- Couples one lower link of a tractor's hitch to a timber grapple's frame.
- Category 2 of ISO 730: 28 mm diameter.
- Datum: the outer face of the outer lug, where the pin goes in. That lug fills 0 to 15 mm and the inner lug 74 to 89 mm. Both holes are 28.7 mm.
- The link's ball, 45 mm wide, sits between the lugs.
- Load: up to 32 kN across the pin, if a slanting pull puts everything on one side.
- The driver puts it in and takes it out by hand, often with muddy gloves. It must not work loose on rough ground.
- 600 a year.

The standard fixes the diameter, so the choice is steel, length and how the pin is kept in.

With 32 kN on the ball, each lug takes 16 kN about 26 mm from the ball's quarter point. That is 412 N·m, or 191 MPa in a 28 mm pin. Tempered 42CrMo4 leaves a margin of more than three for jolts from the tractor. The pin is turned from bar and zinc-plated.

A 34 mm head, 14 mm thick, stops against the outer lug and gives fingers a hold. The shank is 112 mm long, and its last 4 mm taper to 23 mm to find the ball and the second lug.

An 8.5 mm cross hole at 98 mm takes an 8 mm linch pin. The hole's edge is just under 5 mm clear of the inner lug. Only 14 mm of pin lies beyond the hole's centre, so the linch pin's ring can swing over the end.

The linch pin's head is 13 mm across, and it sets the hole's place. With the hole at 96 mm the head would clear the inner lug by only 0.5 mm. Welded lugs can stand 1 mm out of place, and then the linch pin wouldn't go fully in. At 98 mm the head has 2.5 mm.

CAD program (CadQuery, mm):

```python
"""Lower link pin."""

import cadquery as cq

LOWER_PIN_D = 28
LINCH_D = 8
LOWER_PIN_LENGTH = 112
LOWER_LINCH = 98  # keeps the linch pin's 13 mm head clear of the inner lug
HUB_D = 76


def turn(*corners):
    """Revolves corners (diameter, z) about the z axis."""
    profile = cq.Workplane("XZ").polyline([(d / 2, z) for d, z in corners]).close()
    return profile.revolve(360, (0, 0, 0), (0, 1, 0))


def cross_holes(d, *heights):
    return cq.Workplane("YZ").pushPoints([(0, z) for z in heights]).circle(d / 2).extrude(HUB_D, both=True)


def pin_head(d, t):
    return [(d - 2, -t), (d, 1 - t), (d, 0)]


LOWER_PIN = [*pin_head(34, 14), (LOWER_PIN_D, 0), (LOWER_PIN_D, LOWER_PIN_LENGTH - 4), (LOWER_PIN_D - 5, LOWER_PIN_LENGTH)]
corners = LOWER_PIN
keeper_d = LINCH_D
keeper = LOWER_LINCH

piece = turn((0, corners[0][1]), *corners, (0, corners[-1][1]))
piece = piece.cut(cross_holes(keeper_d + 0.5, keeper))

result = piece
```
